- Seals the joint between a motor's rear shield and the terminal box above it, to IP65.
- Datum: middle of the box, x across, y rearward.
- Below: a milled pad from y = −29 to 23, 34 mm wide at the front and 35.5 mm at the rear. Above: the box's flat underside, 53 mm square.
- Metal feet under the box set the closed gap at 0.8 mm: 5.8 mm in diameter at (±12.2, −19) and (±12.2, 15.5), 7 mm at (−11, 8). They carry the earth current and must touch bare metal.
- Two openings for leads must stay clear: 18 x 10 mm across at (0, −17), and 10 x 18 mm lengthwise at (6.5, 3.5).
- Four M3 screws, through the smaller feet, close the joint.
- −20 to 100 °C, oil mist and coolant splashes.
- 8,000 a year.

The metal feet fix the gap, so the gasket only has to fill it with a known squeeze. FKM sheet 1 mm thick, closed to 0.8 mm, is squeezed by a fifth. It stands 100 °C and oil, and a steel-rule die cuts it in one stroke.

It is a frame, 34.4 x 50 mm outside, with strips 3.5 mm wide. One seal round the outside encloses both openings and every screw, so no screw needs a seal of its own.

The feet stand partly in the long strips, so these are notched round them with 0.1 mm of play. The notches locate the gasket while the box is lowered, and no glue is needed. Beside the smaller feet 2 mm of strip remains, the narrowest part of the seal. The outer and inner corners are rounded 1 mm.

The model, in build123d:

```python
"""Base gasket. A frame round the windows and the screws; the base's feet locate it."""

from build123d import *

GASKET_T = 1
LAND = 35.4
SHIELD_END = 192
BOX = 54
BOX_FRONT = 142
BOX_GASKET_W = 3
BASE_PLACES = [(x, y) for x in (-12.2, 12.2) for y in (-19, 15.5)]
BASE_FOOT_D = 5.8
PE_AT = (-11, 8)
PE_FOOT_D = 7
FEET = [*[(place, BASE_FOOT_D) for place in BASE_PLACES], (PE_AT, PE_FOOT_D)]
BASE_GASKET_W, BASE_GASKET_L = LAND - 1, SHIELD_END - BOX_FRONT

with BuildPart() as gasket:
    with BuildSketch():
        with Locations((0, (BASE_GASKET_L - BOX) / 2)):
            RectangleRounded(BASE_GASKET_W, BASE_GASKET_L, 1)
            RectangleRounded(BASE_GASKET_W - 2 * BOX_GASKET_W - 1, BASE_GASKET_L - 2 * BOX_GASKET_W - 1, 1, mode=Mode.SUBTRACT)
        for place, size in FEET:
            with Locations(place):
                Circle(size / 2 + 0.1, mode=Mode.SUBTRACT)
    extrude(amount=GASKET_T)

result = gasket.part
```
